The roof of a toy dinosaur's mouth closes the head from below, shows the upper teeth and carries the loudspeaker. Sizes in mm from the jaw pin axis and mid-plane, x rearward, z up.

Requirements:
- Lie against the head's lower edge, an arc of radius 77 about (-22, 75.3), up to 16 either side.
- Meet two posts of the head cap, 3.8 across, cored for M2: at x = -39.3 ending at z = 1.3, and at x = -14.9 ending at z = -0.4.
- Hold a speaker 20 across, 2.6 high at its rim, centred at x = -27.1 with its face at z = 1.9, sounding into the mouth.
- Clear the jaw's hinge arms, which move behind x = -11 within 12 of the mid-plane, and the hinge bosses, radius 6.7 about the pin.
- Take 53 N from twelve lower teeth, between x = -30.5 and -13, about 10 either side.
- Blunt teeth, safe from age 3. 120,000 a year.

One ABS moulding can be roof, teeth and speaker seat together, because the teeth all point down along the draw. The roof is a curved sheet 1.8 mm thick under the head's edge. The bite comes to 53 / 12 = 4.4 N per tooth, spread along both sides.

Twenty teeth, 3.7 mm across at the root, stand 1.5 to 3.5 mm long. Their tips are rounded to 0.95 mm radius so that they don't prick.

The speaker's rim rests on a raised ring, and four lugs stand 2 mm higher to centre it with 0.1 mm of play all round. Neither holds it down, so the rim is glued to the ring. Seven holes of 1.6 mm let the sound into the mouth.

At each post a 6.1 mm boss has a shallow recess for the post's end and a well for the screw head below, with 1.1 mm between them. The rear edge is cut back to x = -11.8 across the hinge arms and between them, and to x = -7.2 outside them, short of the bosses.

The model, in CadQuery:

```python
"""Palate."""

import math
import cadquery as cq

DRAFT = 1
PLAY = 0.2
CLEAR = 2.2
WELL = 4.2
LIP_R, LIP_AT, LIP_T = 77, (-22, 75.3), 1.8
BARREL_R = 6.7
BARREL_ROOM = 12.3
CAP_POSTS = ((-39.3, 1.7), (-14.9, 0))
PALATE_PLAN = ((-45.6, 0), (-44.9, 4.8), (-42.7, 9), (-38.6, 12.4), (-33, 14.6), (-26, 15.7), (-18, 16), (-11, 15.8), (-5, 15.5))
PALATE_END = -11.8
UPPER_TEETH = ((-43.2, 2, 2.0), (-42.1, 5.8, 2.7), (-39.9, 9.2, 3.5), (-36.6, 11.5, 2.3), (-32.8, 12.7, 2.1), (-28.9, 13.3, 2.0), (-25, 13.6, 1.9),
               (-21.1, 13.6, 1.8), (-17.2, 13.6, 1.7), (-13.4, 13.6, 1.5))  # x, y, length
SPEAKER_X = -27.1
SPEAKER_Z = 1.9
SPEAKER_D = 20
TOOTH_TIP = 0.95


def polar(r, angle, about=(0, 0)):
    return about[0] + r * math.cos(math.radians(angle)), about[1] + r * math.sin(math.radians(angle))


def lip(x):
    return LIP_AT[1] - math.sqrt(LIP_R ** 2 - (x - LIP_AT[0]) ** 2)


def rod(at, d, start, end, draft=0):
    """A pin or hole, d across at start and narrowing by the draft toward end."""
    base = cq.Plane(origin=(*at, start), xDir=(0.6, 0.8, 0), normal=(0, 0, end - start))
    length = abs(end - start)
    if draft:
        solid = cq.Solid.makeCone(d / 2, d / 2 - length * math.tan(math.radians(draft)), length)
    else:
        solid = cq.Solid.makeCylinder(d / 2, length)
    return cq.Workplane(obj=solid.moved(base.location))


def tooth(d, length, root=0.6):
    """A round-tipped cone standing on z = 0, with its root below."""
    reach = math.hypot(d / 2, length - TOOTH_TIP)
    slope = math.degrees(math.atan2(TOOTH_TIP - length, d / 2) + math.acos(TOOTH_TIP / reach))
    centre = (0, length - TOOTH_TIP)
    flank = polar(TOOTH_TIP, slope, centre)
    return (
        cq.Workplane("XZ")
        .moveTo(0, -root)
        .lineTo(d / 2 + 0.02 * root, -root)
        .lineTo(d / 2, 0)
        .lineTo(*flank)
        .threePointArc(polar(TOOTH_TIP, (slope + 90) / 2, centre), (0, length))
        .close()
        .revolve(360, (0, 0, 0), (0, 1, 0))
    )


def above_lip(lower=0.0):
    return cq.Workplane("XZ", origin=(LIP_AT[0], 40, LIP_AT[1])).circle(LIP_R + lower).extrude(80)


plan = [*((x, -y) for x, y in PALATE_PLAN[:0:-1]), *PALATE_PLAN]
palate = (
    cq.Workplane("XY", origin=(0, 0, -6))
    .spline(plan)
    .close()
    .extrude(10)
    .intersect(above_lip(LIP_T))
    .cut(above_lip())
)
palate = palate.edges("%BSPLINE").edges("<Z").fillet(0.7)
palate = palate.cut(
    cq.Workplane("XY", origin=((PALATE_END + 5) / 2, 0, 0))
    .box(5 - PALATE_END, 2 * BARREL_ROOM, 12)
    .edges("|Z")
    .fillet(0.6)
)
palate = palate.cut(
    cq.Workplane("XY", origin=((5 - BARREL_R - 0.5) / 2, 0, 0)).box(5 + BARREL_R + 0.5, 40, 12)
)
for x, y, length in UPPER_TEETH:
    upper = tooth(3.7, length + 0.45).rotate((0, 0, 0), (1, 0, 0), 180)
    for side in (-1, 1):
        palate = palate.union(upper.translate((x, side * y, lip(x) - LIP_T + 0.45)))

# speaker seat, screw seats and sound holes
seat = [rod((SPEAKER_X, 0), SPEAKER_D - 0.2, SPEAKER_Z, -3, -DRAFT).cut(rod((SPEAKER_X, 0), SPEAKER_D - 2.6, SPEAKER_Z, -3, DRAFT))]
tab = (
    cq.Workplane("XY", origin=(SPEAKER_X + SPEAKER_D / 2 + 0.4, 0, -3))
    .rect(2, 2.4)
    .extrude(SPEAKER_Z + 5, taper=0.5)
)
seat += [tab.rotate((SPEAKER_X, 0, 0), (SPEAKER_X, 0, 1), a) for a in (55, 125, 235, 305)]
seat += [rod((x, 0), WELL + 1.9, top, -3.5, -DRAFT) for x, top in CAP_POSTS]
for piece in seat:
    palate = palate.union(piece.intersect(above_lip(LIP_T / 2)))
palate = palate.cut(rod((SPEAKER_X, 0), SPEAKER_D + PLAY, SPEAKER_Z, 8))
for x, top in CAP_POSTS:
    palate = (
        palate.cut(rod((x, 0), WELL, top - 1.5, -6, -DRAFT))
        .cut(rod((x, 0), CLEAR, -6, 6))
        .cut(rod((x, 0), 4, top - 0.4, 6))
    )
palate = palate.cut(
    cq.Workplane("XY", origin=(SPEAKER_X, 0, -6))
    .circle(0.8)
    .polarArray(4.5, 0, 360, 6)
    .circle(0.8)
    .extrude(6)
)

result = palate
```
